Four posts inside a drone's body hold up the shelves under its two flight packs, and fix where the plastic shell sits. Requirements for one post, with z = 0 on the belly plate's top face:
- The shelf is part of the shell: 1.5 mm polycarbonate, underside at z = 42, with a 5.2 mm hole over the post.
- An M3 screw comes up through the belly plate and reaches 6.8 mm into the post.
- An M3 screw comes down through the battery tray, to 6.5 mm below the shelf's top face.
- The tray must clamp the shelf, not ride on the post.
- Load: a 16 N pack on two posts, in a 3 g landing, gives 24 N down.
- 600 a year.

A round post with a thread in each end is a simple turned part, so I take 7 mm bar in aluminium 6061-T6.

The shoulder at 42 mm carries the shelf. Around the 5.2 mm hole it bears on 17 mm², so 24 N makes 1.4 MPa, which polycarbonate stands easily.

Above it a 5 mm spigot, 1.4 mm high, enters the hole with 0.1 mm a side and locates the shell. It ends 0.1 mm below the shelf's top face, so the tray is drawn onto the shelf and grips it.

The upper M3 thread runs down through the spigot, which leaves 1 mm of wall there. Both threads are 8 mm deep, more than either screw reaches. A small 0.3 mm chamfer round the spigot's tip helps the shell to start, and one round the foot takes off the sharp edge; neither reaches the mouths of the threads.

The model, in CadQuery:

```python
"""Tray post."""

import cadquery as cq

BAY_H = 42  # from the belly plate to the shelf's underside
POST_D, POST_THREAD = 7, 8
SPIGOT_D = 5
SPIGOT_H = 1.4


def turned(*profile):
    """A piece revolved about z from its half section, given as (radius, z)."""
    return cq.Workplane("XZ").polyline(profile).close().revolve(360, (0, 0, 0), (0, 1, 0))


def tapped_hole(d, depth):
    """A blind thread going down from z = 0, with the tap drill running on below it."""
    core = {3: 2.5, 4: 3.3}[d] / 2
    return turned((0, 0), (d / 2, 0), (d / 2, -depth), (core, -depth), (core, -depth - d / 2), (0, -depth - d / 2 - 0.6 * core))


length = BAY_H
spigot = SPIGOT_H

hole = tapped_hole(3, POST_THREAD)

result = (
    cq.Workplane("XY")
    .circle(POST_D / 2)
    .extrude(length)
    .faces(">Z")
    .workplane()
    .circle(SPIGOT_D / 2)
    .extrude(spigot)
    .faces("<Z or >Z")
    .edges()
    .chamfer(0.3)
    .cut(hole.translate((0, 0, length + spigot)))
    .cut(hole.rotate((0, 0, 0), (1, 0, 0), 180))
)
```
